Eight small brackets per robot fix a gantry's bridge rail to the two carriages it lies on: 2,400 a year.

Take the line where the rail's side meets the carriage's top as the datum. The rail has a T-slot 8 mm up, 5.2 mm wide, with M4 nuts in it. The carriage has M4 threads 14.5 mm out from the rail, and its edge is 30 mm out. Brackets stand in pairs, 21.5 mm apart between centres, and counterbores for other screws begin 13.7 mm to the side of a bracket's centre. Both screws are button heads, 7.6 mm across, driven straight in with a hex key.

When the bridge accelerates, its 179 N acts 45 mm above the carriage. With all of it on one carriage, a bracket sees 179 × 45/40/2 = 100 N of lift and 90 N of push from the rail.

At 2,400 a year a die-cast bracket in A380 pays, and it can have side cheeks, which a piece of plain angle lacks.

The foot is 20 mm long and the wall 13 mm high, both 3 mm thick. Cheeks of 2.5 mm join them on each side, sloping at 45° between their ends. Even without the cheeks, 100 N at 14.5 mm on a root about 20 mm wide gives 100 × 14.5/(20 × 3²/6) = 48 MPa. The cheeks mainly add stiffness.

The casting leaves the die corner first. Both mounting faces then lie at 45° to the draw and need no draft, so they stay square to each other. Only the flanks taper, by 2.5°. At its widest the bracket is just over 21 mm, so a pair fits side by side without touching.

Two 4.5 mm holes are drilled afterwards, 14.5 mm out and 8 mm up. The pocket between the cheeks leaves room for both screw heads and the key.

CAD program (OpenSCAD, mm):

```openscad
// Angle bracket.

$fn = 96;
eps = 0.01;

SLOT_H = 8;
ANGLE_W = 21.5;
ANGLE_FOOT = 20;
ANGLE_H = 13;
ANGLE_T = 3;
ANGLE_RIB = 2.5;
ANGLE_SCREW = 14.5;
ANGLE_DRAFT = 2.5;
ANGLE_FILLET = 0.8;
CLEAR = 4.5;        // clearance hole, M4
ANGLE_RIM = [[ANGLE_FOOT, 0], [ANGLE_FOOT, ANGLE_T], [ANGLE_H, ANGLE_T], [ANGLE_T, ANGLE_H], [0, ANGLE_H]];


// What lies between two flanks that are drafted toward the bracket's corner.
module angle_wedge(width) {
    lean = ANGLE_FOOT * tan(ANGLE_DRAFT);
    rotate([45, 0, 0])
        linear_extrude(2 * ANGLE_FOOT, center = true)
            polygon([
                [lean - width / 2, -2],
                [width / 2 - lean, -2],
                [width / 2, ANGLE_FOOT - 2],
                [-width / 2, ANGLE_FOOT - 2]
            ]);
}

// Extrudes a side profile, drawn in y and z, across the bracket.
module across() {
    rotate([90, 0, 90])
        linear_extrude(2 * ANGLE_W, center = true)
            children();
}

// The space above the foot and in front of the wall, rounded in the corner.
module angle_hollow() {
    far = ANGLE_T + ANGLE_FOOT;
    polygon(concat(
        [[far, ANGLE_T], [far, far], [ANGLE_T, far]],
        [for (i = [0:24])
            let (a = i * 90 / 24)
            [ANGLE_T + ANGLE_FILLET * (1 - cos(a)), ANGLE_T + ANGLE_FILLET * (1 - sin(a))]]
    ));
}

module angle_casting() {
    difference() {
        intersection() {
            across() polygon(concat([[0, 0]], ANGLE_RIM));
            angle_wedge(ANGLE_W);
        }
        intersection() {
            across() angle_hollow();
            angle_wedge(ANGLE_W - 2 * ANGLE_RIB);
        }
    }
}

module screw_hole() {
    translate([0, 0, -ANGLE_T - eps])
        cylinder(h = ANGLE_T + 2 * eps, d = CLEAR);
}


difference() {
    angle_casting();
    translate([0, ANGLE_SCREW, ANGLE_T]) screw_hole();
    translate([0, ANGLE_T, SLOT_H]) rotate([-90, 0, 0]) screw_hole();
}
```
